- Splits and cools the arc at a 40 A, 400 V switch contact; three are stacked at each break.
- Datum: y from the middle of the pole along the current, x from its centre line, mm.
- Held in a plastic chute by slots 16.3 wide that taper from 1.08 to 0.92 high. The slots begin at y 10 and end at y 19.4.
- A copper bridge, 8 wide with its end at y 13, moves through the stack at right angles to the plates. It must never touch them.
- The arc starts between 6 mm round tips centred at y 9.5 and has to be drawn outward, away from them.
- Gas must be able to pass behind the stack.
- 960,000 a year.

Drawing the arc in takes a magnetic metal, so the plate is mild steel, zinc-plated against rust. At nearly a million a year it is a plain blank from a fast press, with no bends.

The outline is 16 x 9.4, which fills the slot's depth. The 1 mm sheet enters the 1.08 mouth freely and is gripped as it is pressed home toward the 0.92 end.

A notch 11.2 wide gives the 8 mm bridge 1.6 on each side. It keeps its full width for 3, as far as the bridge's end, then closes to a point 6.5 deep. The arc is drawn toward the steel at that point, away from the tips. Behind it 2.9 of solid steel remains, and each leg is 2.4 wide.

Corners are rounded by 0.5.

The model, in FreeCAD:

```python
"""Arc plate. Drawn with its notched edge at y 0, which lies at y 10 from the middle of the pole."""

import FreeCAD as App
import Part
from FreeCAD import Vector

CHUTE_START = 10
ARC_PLATE_W = 16
ARC_PLATE_T = 1
ARC_PLATE_END = 19.4
ARC_NOTCH_W = 11.2
ARC_NOTCH_L = 6.5

length, notch = ARC_PLATE_END - CHUTE_START, ARC_NOTCH_W / 2
blank = Part.makePolygon([
    Vector(-ARC_PLATE_W / 2, 0, 0),
    Vector(-notch, 0, 0),
    Vector(-notch, ARC_NOTCH_L / 2, 0),
    Vector(0, ARC_NOTCH_L, 0),
    Vector(notch, ARC_NOTCH_L / 2, 0),
    Vector(notch, 0, 0),
    Vector(ARC_PLATE_W / 2, 0, 0),
    Vector(ARC_PLATE_W / 2, length, 0),
    Vector(-ARC_PLATE_W / 2, length, 0),
    Vector(-ARC_PLATE_W / 2, 0, 0),
])
plate = Part.Face(blank).extrude(Vector(0, 0, ARC_PLATE_T))
corners = [e for e in plate.Edges if e.BoundBox.ZLength > ARC_PLATE_T / 2]
plate = plate.makeFillet(0.5, corners)

result = plate
Part.show(result)
```
